We need the upper half of a vane chamber, which also carries the actuator on the housing above. Heights run from the seam, x and y from the shaft, front at -y. Chamber: 26 mm bore, roof at 9.6, corner radius 1; its seals have a bead for a vee 0.35 deep at the seam. Shaft: O-ring in a 6.5 bore, then an 11 x 5 bearing from above, shoulder at 12. Housing: flat at 12, 27 bore; the shaft does the centring. Lower half: 1 mm O-ring in a groove 28 to 31 across, 1.8 deep. M3 screws go down at (±11, ±15) and up at (±16.7, ±10.3). Two 2 mm dowels at (±3.2, -8.75) rise 3 past the roof and hold a partition 9 wide at the wall. M5 ports face front, 11 apart, one per side. 0.7 MPa; 1,000 a year; 40 mm square.

Nearly every surface here is a bore or a flat that must be cut anyway, so at 1,000 a year I mill it from 6061 bar, 39 mm square, and anodise it.

The bearing sits in a spigot that rises 5 mm into the housing. That leaves 2.4 mm between roof and shoulder for the shaft's O-ring. The spigot is 26.8 mm in the 27 bore, loose enough for the shaft to do the centring. A tongue 1 mm high leaves the O-ring 0.8 mm, a squeeze of 20%.

At 0.7 MPa the halves part with 0.7 × π/4 × 31² = 528 N, or 132 N for each M3 screw. The screw heads are sunk below the top face.

Each port's drilling stops about 1 mm short of the chamber. A 1.2 mm orifice runs on and opens just beside the partition. The dowel holes are 2.05 mm, so the case slides on over both pins.

CAD program (build123d, mm):

```python
"""Upper case."""

import math
from collections import namedtuple
from build123d import *

Tapped = namedtuple("Tapped", "d depth mouth")
Reamed = namedtuple("Reamed", "d depth")
PITCH = {1.6: 0.35, 2: 0.4, 2.5: 0.45, 3: 0.5, 4: 0.7, 5: 0.8}  # ISO 261 coarse
POINT = 140  # carbide drills
TAP_RUNOUT = 1.7  # pitches of drilled hole under a thread
REAM_STOCK, REAM_RUNOUT = 0.15, 0.6
EDGE = 0.3
PRESS = 0.006
PLAY = 0.04
SEAL_LEAD, SEAL_RAMP = 0.3, 30  # lead-in for a seal: on the radius, and degrees from the axis
Bearing = namedtuple("Bearing", "bore d w ring ball")
VANE_BEARING = Bearing(5, 11, 5, 6.9, 1.6)  # 685 ZZ
SHOULDER = 1.5
RELIEF = 0.3
SEAM_Z = 26
HOUSING_Z = 38
VANE_Z = 27.6
CASE_W, CORNER = 39, 2
UPPER_H = HOUSING_Z - SEAM_Z
CHAMBER_D, CHAMBER_H, CHAMBER_CORNER = 26, 16, 1
CHAMBER_LEAD = 0.35  # the lead-ins of the two halves make a vee at the seam, which a bead on each seal fills
CHAMBER_ROOF = VANE_Z - SEAM_Z + CHAMBER_H / 2
TONGUE_D = 31
TONGUE_BORE = 28.2
TONGUE_H = 1
PILOT_H, PILOT_PLAY = 5, 0.2  # the shaft centres the actuator within this play before the tie screws are tightened
SHAFT_HOLE = 6.5
UPPER_SEAT = UPPER_H + PILOT_H - VANE_BEARING.w
TIE_X = 16.7
TIE_Y = 10.3
TIE_HOLE = 3.4
CASE_SCREW_X = 11
CASE_SCREW_Y = 15
CASE_SCREW_SEAT = 7.5
CASE_SCREW_HOLE = 3.4
CASE_SCREW_BORE = 6
PORT = Tapped(5, 5, 5.6)  # M5 x 0.8 air port
VANE_PORT_X, VANE_PORT_Z, VANE_PORT = 5.5, 5.5, PORT._replace(depth=4.5)
ORIFICE_D, ORIFICE_DEEP = 1.2, 9
HUB_D = 9
PARTITION_Y = -(CHAMBER_D + HUB_D) / 4
DOWEL_X = 3.2
DOWEL_UP = Reamed(2.05, 3.5)
DOWELS = [(-DOWEL_X, PARTITION_Y), (DOWEL_X, PARTITION_Y)]
CAVITY_D = 27


def four(x, y):
    return [(x, y), (-x, y), (-x, -y), (x, -y)]


def tap_drill(hole):
    return round(hole.d - PITCH[hole.d], 2)


def tap_drill_depth(hole):
    return hole.depth + TAP_RUNOUT * PITCH[hole.d]


def point_length(d):
    return d / 2 / math.tan(math.radians(POINT / 2))


def ramp(rise, angle=SEAL_RAMP):
    """Length of a cone that rises so far on the radius."""
    return rise / math.tan(math.radians(angle))


def front(y):
    """A face that looks toward -y; places on it are (x, z)."""
    return Plane((0, y, 0), x_dir=(1, 0, 0), z_dir=(0, -1, 0))


def underside(z):
    """A face that looks down; places on it are (-x, y)."""
    return Plane((0, 0, z), x_dir=(-1, 0, 0), z_dir=(0, 0, -1))


def turned(*steps):
    """Half section of a round shape, from (diameter, z) along its outline."""
    with BuildSketch(Plane.XZ) as half:
        ends = [(0, z) for d, z in (steps[-1], steps[0]) if d]
        with BuildLine():
            Polyline(*[(d / 2, z) for d, z in steps], *ends, close=True)
        make_face()
    return half.sketch


def groove(inner, outer, z, width):
    """Half section of a ring groove, with its middle at z."""
    with BuildSketch(Plane.XZ) as half:
        with Locations(((inner + outer) / 4, z)):
            Rectangle((outer - inner) / 2, width)
    return half.sketch


def recess(d, mouth, floor, lead=EDGE, angle=45):
    """Half section of a flat-bottomed bore with its lead-in."""
    return turned((d + 2 * lead, mouth), (d, mouth + math.copysign(ramp(lead, angle), floor - mouth)), (d, floor))


def spigot(d, root, end, lead=EDGE):
    """Half section of a round boss with a chamfered end."""
    return turned((d, root), (d, end - math.copysign(lead, end - root)), (d - 2 * lead, end))


def drilled(d, depth):
    return turned((d, 0), (d, -depth), (0, -depth - point_length(d)))


def tapped(hole):
    core, deep = tap_drill(hole), tap_drill_depth(hole)
    return turned((hole.mouth, 0), (hole.d, (hole.d - hole.mouth) / 2), (hole.d, -hole.depth), (core, -hole.depth), (core, -deep), (0, -deep - point_length(core)))


def reamed(hole):
    core, deep = hole.d - REAM_STOCK, hole.depth + REAM_RUNOUT
    return turned((hole.d + 2 * EDGE, 0), (hole.d, -EDGE), (hole.d, -hole.depth), (core, -hole.depth), (core, -deep), (0, -deep - point_length(core)))


def holes(section, face, places):
    """Sinks a hole of that half section into the part in hand, at each place on the face."""
    tool = Solid.revolve(section.face(), 360, Axis.Z)
    with Locations(*[face.location * Location(place) for place in places]):
        add(tool, mode=Mode.SUBTRACT)


def bearing_seat(bearing, mouth, floor, fit):
    """Bores the part in hand for an outer ring, with a relief under the inner one."""
    revolve(recess(bearing.d + fit, mouth, floor), Axis.Z, mode=Mode.SUBTRACT)
    clear = bearing.d - 2 * SHOULDER
    revolve(turned((clear, floor), (clear, floor + math.copysign(RELIEF, floor - mouth))), Axis.Z, mode=Mode.SUBTRACT)


def case_outline(width=CASE_W):
    with BuildSketch() as outline:
        Rectangle(width, width)
        chamfer(outline.vertices(), CORNER)
    return outline.sketch


def chamber_half(end, seat):
    """Half sections of the chamber from the seam to one end, and of the shaft seal's bore from there to the bearing's seat."""
    with BuildSketch(Plane.XZ) as half:
        wall = CHAMBER_D / 2
        with BuildLine():
            Polyline((0, 0), (wall + CHAMBER_LEAD, 0), (wall, math.copysign(ramp(CHAMBER_LEAD), end)), (wall, end), (0, end), close=True)
        make_face()
        fillet(half.vertices().sort_by_distance((wall, end))[0], CHAMBER_CORNER)
    return half.sketch, recess(SHAFT_HOLE, end, seat, SEAL_LEAD, SEAL_RAMP)


with BuildPart() as case:
    extrude(case_outline(), UPPER_H)
    chamfer(case.edges().filter_by(Plane.XY), EDGE)
    # pilot, tongue, chamber, shaft seal, bearing seat and screw holes
    revolve(spigot(CAVITY_D - PILOT_PLAY, UPPER_H, UPPER_H + PILOT_H), Axis.Z)
    revolve(groove(TONGUE_BORE, TONGUE_D - PLAY, -TONGUE_H / 2, TONGUE_H), Axis.Z)
    for section in chamber_half(CHAMBER_ROOF, UPPER_SEAT):
        revolve(section, Axis.Z, mode=Mode.SUBTRACT)
    bearing_seat(VANE_BEARING, UPPER_H + PILOT_H, UPPER_SEAT, -PRESS)
    with Locations(*four(TIE_X, TIE_Y)):
        Hole(TIE_HOLE / 2)
    with Locations(*[(x, y, UPPER_H) for x, y in four(CASE_SCREW_X, CASE_SCREW_Y)]):
        CounterBoreHole(CASE_SCREW_HOLE / 2, CASE_SCREW_BORE / 2, UPPER_H - CASE_SCREW_SEAT)
    holes(reamed(DOWEL_UP), underside(CHAMBER_ROOF), DOWELS)
    # rotation ports, one to each side of the partition
    ports = [(-VANE_PORT_X, VANE_PORT_Z), (VANE_PORT_X, VANE_PORT_Z)]
    holes(tapped(VANE_PORT), front(-CASE_W / 2), ports)
    holes(drilled(ORIFICE_D, ORIFICE_DEEP), front(-CASE_W / 2), ports)

result = case.part
```
